The end of a robot's shin needs a foot that ties its two side plates together and carries the toe. Heights are in mm below the knee axis.
- The side plates stand 42 apart and are 4 thick. On its middle line each has slots 4.2 wide and 5.2 high at 98 and 114, and a countersunk M3 hole at 106.
- Crossbeams run between them at 105 and leave 9 of thickness for this part at its middle.
- The rubber toe is 4.5 thick and 21.7 wide at its top, which bears up against this part at 138. The floor is at 149.
- Two clamping cheeks lie on this part's faces, with M2 bolts at 124, 16.3 either side of the middle.
- A landing brings 29 N up and 23 N sideways at the toe.

Eighteen are needed a year.

Everything this part meets is flat, so it can be flat too: 4 mm ABS, laser-cut, standing across the shin. The two M2 holes are drilled in a jig.

Two tabs a side, 5 mm high, pass through the side plates' slots with 0.2 mm of play and end flush outside. They take the loads. Between them a T-slot on each edge holds an M3 nut, and a screw through the side plate draws the foot's 42 mm width tight against both plates.

Below 124 mm the flanks taper by 36° to 21.7 mm at the toe. Three windows save weight.

The weakest section is beside the lower windows, at the lower edge of the tabs 116.5 mm down, where 14 mm of width is left. If the 23 N acts square to the plate, it bends there with 23 × 32.5 = 748 N·mm. Over 14 × 4² / 6 = 37 mm³ that is 20 MPa, about half of ABS's yield.

CAD program (build123d, mm):

```python
"""Foot plate. Stands across the shin, on four tabs, and is screwed to both shin plates."""

import math
from build123d import *

CLEAR = {2: 2.2, 2.5: 2.7, 3: 3.4}  # clearance holes
ABS_T = 4
SPAN = 42
WINDOW_R = 1
TAB_YS = (-98, -114)
TAB_L = 5
FOOT_SCREW_Y, FOOT_SCREW_SLOT = -106, 3.2  # between them, a screw draws the foot's edge against each shin plate
NUT_SEAT_X, NUT_WINDOW = 18, (4, 5.6)  # its nut lies in a T-slot
FOOT_TOP, FOOT_KNUCKLE, FOOT_BOTTOM, FOOT_W = -94, -124, -138, SPAN
FOOT_TAPER = 36  # each flank, from upright
FOOT_TOP_WINDOW = [(-11, -98), (11, -98), (0, -108)]
FOOT_SIDE_WINDOW = [(2, -112), (16, -112), (16, -118), (4.5, -134), (2, -134)]
FOOT_BOLTS = [(16.3, -124), (-16.3, -124)]


def mirrored(points):
    return [(-x, y) for x, y in reversed(points)]


def rounded(points, radius):
    """A polygon with round corners."""
    with BuildSketch() as sketch:
        with BuildLine():
            Polyline(*points, close=True)
        make_face()
        fillet(sketch.vertices(), radius)
    face = sketch.sketch.face()
    return face if face.normal_at().Z > 0 else -face


def flank(y):
    """The point of the foot's slanted flank at that height."""
    return FOOT_W / 2 - (FOOT_KNUCKLE - y) * math.tan(math.radians(FOOT_TAPER)), y


edge = [(FOOT_W / 2, FOOT_TOP), (FOOT_W / 2, FOOT_KNUCKLE), flank(FOOT_BOTTOM)]
outline = rounded(mirrored(edge) + edge, WINDOW_R)
windows = [rounded(points, WINDOW_R) for points in (FOOT_TOP_WINDOW, FOOT_SIDE_WINDOW, mirrored(FOOT_SIDE_WINDOW))]
with BuildPart() as plate:
    with BuildSketch():
        add(outline)
        with Locations(*[(0, y) for y in TAB_YS]):
            RectangleRounded(SPAN + 2 * ABS_T, TAB_L, 0.8)
        add(windows, mode=Mode.SUBTRACT)
        with Locations((0, FOOT_SCREW_Y)), PolarLocations(NUT_SEAT_X, 2):  # T-slots
            Rectangle(*NUT_WINDOW, align=(Align.MAX, Align.CENTER), mode=Mode.SUBTRACT)
            Rectangle(FOOT_W / 2 - NUT_SEAT_X, FOOT_SCREW_SLOT, align=(Align.MIN, Align.CENTER), mode=Mode.SUBTRACT)
    extrude(amount=ABS_T)
    with Locations(*FOOT_BOLTS):
        Hole(CLEAR[2] / 2)

result = plate.part
```
